We need the link that makes the two drive wheels' swing arms resist body lean. Both arms turn on one cross axis, 45 mm above the floor. Measured from that axis and the robot's mid-plane: the arms' inner faces stand at ±140 mm, and each has two M8 clearance holes, 60 and 93 mm aft and 12 mm up. Pivot blocks fill the space to 28 mm aft of the axis; the gear motors begin 150 mm aft. Stay 30 mm off the floor.

One arm can stand at +4.5° while the other hangs at −6°. A 100 N side push on the robot sends about 30 N·m from one arm to the other through your part. It must spring back every time. Indoor use, 20 a year.

The part has to be a torsion spring that fits between two flat faces, so I make it a U from 30 × 5 mm flat bar. The legs lie on the arms' inner faces, 280 mm apart outside, and the web twists.

Over about 270 mm the web gives roughly 5.8 N·m per degree, so 30 N·m takes about 5°. At the full 10.5° difference the shear is 80,000 × 5 × 0.183/270 = 271 MPa. Mild steel yields in shear at about 140 MPa, so I use 42CrMo4 hardened to 38 HRC. The corners also bend, because the web lies aft of the pivot axis; that is to be tested.

The bar is bent soft, with 10 mm inside radius, then drilled, hardened and blackened. The web's outer face lies 32 mm aft of the axis, 4 mm clear of the blocks with the arms level and 1.8 mm with them at +4.5°. The first hole is 28 mm from that face, so its nut clears the bend. Each leg runs 12 mm past its last hole.

CAD program (FreeCAD, mm):

```python
"""Twist bar. x is the height, z runs aft along the legs.

The origin is the middle of the web's outer face, 32 mm aft of the arms' axis and 12 mm above it.
TWIST_Y and TWIST_BOLTS are measured forward from the robot's rear panel; the axis lies at 525 there.
"""

import FreeCAD as App
import Part
from FreeCAD import Vector

CLEAR = {2: 2.4, 2.5: 2.9, 3: 3.4, 4: 4.5, 5: 5.5, 6: 6.6, 8: 9}
SWING_X = 140
TWIST_T = 5
TWIST_W = 30
TWIST_R = 10
TWIST_Y = (420, 493)
TWIST_BOLTS = (432, 465)


def rounded_block(width, half_y, bottom, top, radius):
    """A block centred on x and y, with its two bottom edges along x rounded."""
    block = Part.makeBox(width, 2 * half_y, top - bottom, Vector(-width / 2, -half_y, bottom))
    edges = [e for e in block.Edges
             if abs(e.CenterOfMass.z - bottom) < 1e-6 and abs(abs(e.CenterOfMass.y) - half_y) < 1e-6]
    return block.makeFillet(radius, edges)


leg = TWIST_Y[1] - TWIST_Y[0]
outside = rounded_block(TWIST_W, SWING_X, 0, leg, TWIST_R + TWIST_T)
inside = rounded_block(TWIST_W + 2, SWING_X - TWIST_T, TWIST_T, leg + 1, TWIST_R)
bar = outside.cut(inside)

# each bolt hole runs through both legs
for y in TWIST_BOLTS:
    start = Vector(0, -SWING_X - 1, TWIST_Y[1] - y)
    bar = bar.cut(Part.makeCylinder(CLEAR[8] / 2, 2 * SWING_X + 2, start, Vector(0, 1, 0)))

result = bar
Part.show(result)
```
